The user's thumb moves this button, often with a wet glove, to unlock the blade pin of a pipe cutter; 100,000 are needed a year. Heights are from the body's joint plane and y is from the pin's centre along the slide: a 0.8 mm lock plate lies on the recess floor at height 7.5, with a window 6.2 by 2.6 mm centred at y = -6.8, and below it the body has a slot 5.0 mm wide from y = -4.9 to -11.2 whose back face is at height 3.3. The slider must carry the plate 2.8 mm toward -y, stay captive without a fastener, and be pushed home by a coil spring 2.8 mm outside and 10.4 mm free, which lies in a trough 3 mm deep with its far end at y = -16.4; the spring must be loaded simply by pressing the slider in. The body's face beside the recess is at height 10.6, with a panel 13.2 high along one side.

Acetal slides dry on metal and bends without breaking, so one moulding can be button, snap and spring seat.

Two legs, 0.7 mm thick and 5.2 mm across their outsides, pass through the plate and the slot and catch the back face with 0.45 mm barbs. They need a slot 5.5 mm wide. Going in, each bends 0.3 mm over 5.3 mm of length: 1.5 × 0.7 × 0.3 / 5.3² = 1.1% strain, which acetal takes once without harm.

Between the legs a stem reaches into the trough. Its face stands at y = -8.0, so the spring is held at 8.4 mm, 2 mm shorter than free, and always pushes the plate home. The stem's foot is a ramp that squeezes the spring as the slider is pressed in. The legs must pass the spring on the way, for when free it reaches y = -6.0, 2 mm into their path. Legs 0.9 mm thick with 0.7 mm barbs would suit the 5.0 mm slot, but it would bend them in until only 2.9 - 2 × 0.55 = 1.8 mm was left between them for a spring 2.8 mm wide, and they would land on its coils before the ramp had pushed it clear. The thinner legs stand 3.8 mm apart and lean in by 0.4 mm each at their tips, which leaves 3.0 mm, and their barbs, 6.1 mm across, pass the plate's window.

Two changes are asked of the body's designer, and the slider can't be used without them. The slot must be 5.5 mm wide, since these legs don't enter one of 5.0 mm. The pocket behind it must have a floor radius of 0.3 mm: its 0.8 mm radius leaves the back face flat over only 5.3 mm, so the barbs would bear on the curve alone and could slip out. With a 0.3 mm radius the flat is 6.3 mm wide, and each barb catches it by 0.3 mm. The model below leaves out the body, with its slot and pocket.

The button is 7.6 by 11.7 mm and stands 1.4 mm above the lower face beside it. Five cross grooves give the thumb a hold. Two slides in the mould free the barbs.

The part in OpenSCAD (millimetres):

```openscad
// Slider.

$fn = 96;

RECESS_FLOOR = 7.5;
RECESS_BACK = 3.3;
SLIDER_TOP = -4.8;
SLIDER_END = -16.5;
SLIDER_W = 7.6;
SLIDER_HIGH = 12;
// for a slot 5.5 wide, which bends the legs in but leaves them clear of the spring
LEG_Y = -6.8;
LEG_LONG = 2.4;
LEG_T = 0.7;
LEGS_W = 5.2;
BARB = 0.45;
PLATE_T = 0.8;
TROUGH = 3;
STEM_Y = LEG_Y - LEG_LONG / 2;
CORNER_R = 3.2;
TAPER = 4;
EDGE_R = 0.6;
eps = 0.01;

// Extrudes a profile drawn in y and z along x, centred on x = 0.
module along_x(length) {
    rotate([90, 0, 90])
        linear_extrude(length, center = true)
            children();
}

// Two snap legs and, between them, the stem that the spring pushes; its ramp loads the spring as the slider goes in.
module slider_legs() {
    top = RECESS_FLOOR + PLATE_T + eps;  // runs into the button
    catch = RECESS_BACK - 0.3;
    w = LEGS_W / 2;
    leg = [
        [w, top], [w, catch], [w + BARB, catch], [w + BARB, catch - 0.2],
        [w - 0.1, catch - 1.2], [w - LEG_T, catch - 1.2], [w - LEG_T, top]
    ];
    for (side = [0, 1])
        mirror([side, 0, 0])
            translate([0, LEG_Y, 0])
                rotate([90, 0, 0])
                    linear_extrude(LEG_LONG, center = true)
                        polygon(leg);

    back = LEG_Y + LEG_LONG / 2;
    foot = catch - 1.2;
    along_x(1.2)
        polygon([
            [STEM_Y, top], [STEM_Y, RECESS_FLOOR - TROUGH],
            [back - 0.3, foot], [back, foot], [back, top]
        ]);
}

// One corner of the button: a tapered post with a rounded top edge.
module button_corner(high) {
    arc_x = CORNER_R - (high - EDGE_R) * tan(TAPER) - EDGE_R / cos(TAPER);
    arc_z = high - EDGE_R;
    steps = 24;
    rotate_extrude()
        polygon(concat(
            [[0, 0], [CORNER_R, 0]],
            [for (i = [0 : steps])
                let (a = TAPER + (90 - TAPER) * i / steps)
                [arc_x + EDGE_R * cos(a), arc_z + EDGE_R * sin(a)]],
            [[0, high]]
        ));
}

module slider_button() {
    middle = (SLIDER_TOP + SLIDER_END) / 2;
    bottom = RECESS_FLOOR + PLATE_T;
    dx = SLIDER_W / 2 - CORNER_R;
    dy = (SLIDER_TOP - SLIDER_END) / 2 - CORNER_R;
    difference() {
        hull()
            for (x = [-dx, dx], y = [-dy, dy])
                translate([x, middle + y, bottom])
                    button_corner(SLIDER_HIGH - bottom);

        for (k = [-2 : 2]) {
            y = middle + 1.9 * k;
            along_x(10)
                polygon([
                    [y - 0.5, SLIDER_HIGH + 0.1],
                    [y, SLIDER_HIGH - 0.5],
                    [y + 0.5, SLIDER_HIGH + 0.1]
                ]);
        }
    }
}

union() {
    slider_button();
    slider_legs();
}
```
